This casing closes an immersed centrifugal pump from below, feeds its impeller and collects the water for the outlet. Positions are (x,y) from the shaft, seen from above; depths are below the cover's flat face. All in mm.

- Cover: pilots for 3.5 screws at (34,53), (-15,62), (-60,29), (-58,-32), (-12,-70), (45,-59), (74,-19), (85,25), (75,59); 4.1 locating holes at (10,61), (-38,-56); outlet 18.4 at (69.3,40). A 2 mm rubber gasket between needs 20% squeeze.
- Impeller: 100 across, depth 2 to 15, anticlockwise, 2,800 rpm. Its neck, 33.5 narrowing to 33, reaches 28 and may shift 0.2.
- Screen: 40.4 socket over the inlet, bottoming at 32.6; 2.9 screws at (±33,0), depth 28.6.

Keep clear of 21 mm tubes at (91.8,1) and (46.8,79), and of the tank floor at 77. It carries 36 L/min at up to 1 bar, in tank water at 5 to 30 °C. 4,000 a year.

The inlet must stay close to a spinning neck under 1 bar, so the casing is moulded in polypropylene with 30% glass, which holds its shape in water.

The waterway is a spiral, open at the top so that it leaves a straight-pull mould. Its wall stands 2 mm from the wheel at the tongue, 8 mm after half a turn and 18 mm at the end. The mouth, 16 x 16.6 mm with the gasket, passes 36 L/min at 2.3 m/s.

The inlet bore clears the neck by 0.5 mm, more than its 0.2 mm of movement. Two moulded 4 mm dowels centre the casing and also hold the gasket in place.

A lip 1.6 mm high round the rim meets the cover and stops the gasket at 20% squeeze.

At 1 bar, about 11,000 mm² of floor is pushed down with 1.1 kN, or 120 N for each of nine screws. Squeezing the gasket takes more: about 4,400 mm² of rubber at some 1 MPa is 4.4 kN, or 490 N a screw, so each must hold about 610 N. This holds only for soft rubber, 40 Shore A, with silicone grease on both faces: the strip is some 9 mm wide and 2 mm thick, and dry faces keep it from spreading, which more than doubles the force of the squeeze. Eight ribs, 7 mm deep, stiffen that floor.

CAD program (CadQuery, mm):

```python
"""Pump casing. z = 0 is its joint face, 1.6 below the cover's flat face; z points up."""

from math import cos, radians, sin, tan
import cadquery as cq

WALL = 3  # round the waterway and the inlet
SQUEEZED = 1.6
COVER_T = 4
IMPELLER_R = 50
VOLUTE_DEEP = 15
CASING_H = 31
CASING_RIM = 11
GASKET_STOP = 1.3
INLET_R = 17
RISER_R, RISER_ANGLE = 80, 30  # the outlet, in the casing's own frame
CASING_SCREWS = [(34, 53), (-15, 62), (-60, 29), (-58, -32), (-12, -70), (45, -59), (74, -19), (85, 25), (75, 59)]
DOWELS, DOWEL_D = [(10, 61), (-38, -56)], 4
SCREEN_EAR = 33
SCREEN_H = 6
SCREEN_T = 2
PIPE_BORE = 20


def polar(r, angle):
    return r * cos(radians(angle)), r * sin(radians(angle))


def turned(*outline):
    """A solid of revolution about Z, from (radius, z) corners."""
    return cq.Workplane("XZ").polyline(outline).close().revolve(360, (0, 0, 0), (0, 1, 0))


def drafted(sketch, deep):
    """The sketch carried down from z = 0, narrowing by one degree."""
    top = sketch.faces().val().outerWire()
    bottom = top.offset2D(-deep * tan(radians(1)), "intersection")[0].moved(cq.Location((0, 0, -deep)))
    return cq.Workplane(obj=cq.Solid.makeLoft([top, bottom]))


def pilot(screw, deep):
    """The cored hole for a tapping screw, downward from z = 0."""
    r = round(0.4 * screw + 0.05, 2)
    return turned((0, 0), (r, 0), (r - deep / 100, -deep), (0, -deep))


def volute(grow):
    """The waterway, widened by grow: a spiral of two half circles, and a cone from the tongue to the riser."""
    x, y = polar(RISER_R, RISER_ANGLE)
    tongue, across, mouth, r = IMPELLER_R + 2, IMPELLER_R + 8, IMPELLER_R + 18, PIPE_BORE / 2
    spiral = (
        cq.Workplane()
        .moveTo(tongue + grow, 0)
        .threePointArc(((tongue - across) / 2, (tongue + across) / 2 + grow), (-across - grow, 0))
        .threePointArc(((mouth - across) / 2, -(mouth + across) / 2 - grow), (mouth + grow, 0))
        .close()
    )
    riser = (
        cq.Workplane()
        .moveTo(tongue - grow, 0)
        .lineTo(mouth + grow, 0)
        .lineTo(x + r + grow, y)
        .threePointArc((x, y + r + grow), (x - r - grow, y))
        .close()
    )
    way = cq.Sketch().face(spiral.val()).face(riser.val()).clean()
    if grow <= WALL:  # the tongue
        way = way.vertices(cq.selectors.NearestToPointSelector((IMPELLER_R, 10, 0))).fillet(1.2).reset()
    return way


def casing_rim(inset=0):
    return volute(CASING_RIM - inset).push(CASING_SCREWS + DOWELS).circle(7 - inset).reset().clean()


floor, ears = VOLUTE_DEEP + 3.5, CASING_H + SCREEN_T - SCREEN_H

# z = 0 is the joint face
casing = drafted(casing_rim(), COVER_T)

# lip that the cover seats on, round the gasket
lip = (
    cq.Workplane()
    .placeSketch(casing_rim())
    .extrude(SQUEEZED)
    .cut(cq.Workplane().placeSketch(casing_rim(GASKET_STOP)).extrude(SQUEEZED))
)
casing = casing.union(lip).union(drafted(volute(WALL), floor))

ribs = cq.Sketch()
for angle in (0, 45, 90, 135):
    ribs = ribs.rect(2 * (IMPELLER_R + 2), 2.4, angle)
casing = casing.union(drafted(ribs.clean(), 7).translate((0, 0, -floor)))

casing = casing.union(
    turned((0, -CASING_H), (INLET_R + WALL, -CASING_H), (INLET_R + WALL + 0.5, 0), (0, 0))
)

ear = turned((0, -ears), (3, -ears), (3.2, -VOLUTE_DEEP), (0, -VOLUTE_DEEP))
ear_hole = pilot(2.9, ears - floor).rotate((0, 0, 0), (1, 0, 0), 180).translate((0, 0, -ears))
for x in (SCREEN_EAR, -SCREEN_EAR):
    casing = casing.union(ear.translate((x, 0, 0))).cut(ear_hole.translate((x, 0, 0)))

casing = casing.cut(cq.Workplane().pushPoints(CASING_SCREWS).circle(4 / 2).extrude(-COVER_T))

# they hold the gasket, and centre the inlet on the impeller's neck
dowel = turned((0, 0), (DOWEL_D / 2, 0), (DOWEL_D / 2 - 0.05, 4.5), (DOWEL_D / 2 - 0.5, 5.2), (0, 5.2))
for x, y in DOWELS:
    casing = casing.union(dowel.translate((x, y, 0)))

casing = casing.cut(drafted(volute(0), VOLUTE_DEEP))
casing = casing.cut(turned((0, -CASING_H), (INLET_R - 0.1, -CASING_H), (INLET_R + 0.5, 0), (0, 0)))

result = casing
```
